This is one of the two long side members of a pallet carrier's frame, and it fills the 1,492 mm between the front and rear end tubes. Measured from its front end, two crossing tubes below it, at 626 and 866 mm, hang 1.7 and 4.2 kN on it in the worst case; the rear wheel carries it at 1,396 mm, and the front wheel, through two frame tubes, as if at 196 mm. M4 screws for covers and electrical units come down into its top at 26, 111, 171, 216, 326, 396, 496, 996, 1,096, 1,186, 1,296 and 1,466 mm. There is room for 70 mm of width and 120 mm of height. The frame is used indoors, and 160 rails are needed a year.

The rail is a beam on a 1,200 mm span with its load near the middle. The largest moment is 2.95 kN x 530 mm = 1.56 kN m, over the rear crossing tube. Box tube suits this: it also resists twist, and its flat faces take welds without preparation. I choose 60 x 100 x 4 mm standing upright. With its rounded corners the section modulus is about 30,500 mm³, so the stress is 51 MPa, low for S235 even beside welds.

The piece is sawn to 1,492 mm. Twelve M4 holes go through the top wall only, on the centre line, and 4 mm of wall holds nearly six turns of thread, enough for covers and light units. None of the holes lies between 496 and 996 mm, where the bending peaks. Left and right rails carry the same holes, so there is one drilling pattern and no handed part.

CAD program (build123d, mm):

```python
"""Rail, centred on the origin, with its front end toward -y. LENGTH and the y values below belong to the carrier's body, whose front lies 54 mm ahead of the rail's front end."""

from build123d import *

LENGTH = 1600
MIDDLE = LENGTH / 2
TUBE_WALL = 4
TUBE_CORNER = 8
FRAME_SCREW = 4  # the thread that a wall of the frame holds
RAIL = (60, 100)
CROSS = (40, 100)
END_TUBE_Y = 34
RAIL_START = END_TUBE_Y + CROSS[0] / 2
TOP_SCREWS_Y = (450, 550, 1050, 1150)  # of the side plates, in the rails
STRIP_SPAN = 110  # between the screws of a terminal strip or the flow divider
STRIPS_Y = (325, 1295)
RACK_SCREWS_Y = (80, 225)
HORN_Y = 1520
PLUG_SCREWS = 60
MOTOR_SOCKET_Y = RACK_SCREWS_Y[1] - PLUG_SCREWS / 2  # on the right rail; the drive unit's power leads part here
SIDES = (-1, 1)
CUT = Mode.SUBTRACT


def box_tube(size, length, plane, wall=TUBE_WALL, corner=TUBE_CORNER):
    """Hollow section, centred on the origin."""
    with BuildPart() as tube:
        with BuildSketch(plane):
            RectangleRounded(*size, corner)
            RectangleRounded(size[0] - 2 * wall, size[1] - 2 * wall, corner - wall, mode=CUT)
        extrude(amount=length / 2, both=True)
    return tube.part


RAIL_SCREWS_Y = sorted({*RACK_SCREWS_Y, *TOP_SCREWS_Y, HORN_Y, MOTOR_SOCKET_Y - PLUG_SCREWS / 2, *(y + side * STRIP_SPAN / 2 for y in STRIPS_Y for side in SIDES)})

with BuildPart() as rail:
    add(box_tube(RAIL, LENGTH - 2 * RAIL_START, Plane.XZ))
    with Locations(*[(0, y - MIDDLE, RAIL[1] / 2) for y in RAIL_SCREWS_Y]):
        Hole(FRAME_SCREW / 2, TUBE_WALL)

result = rail.part
```
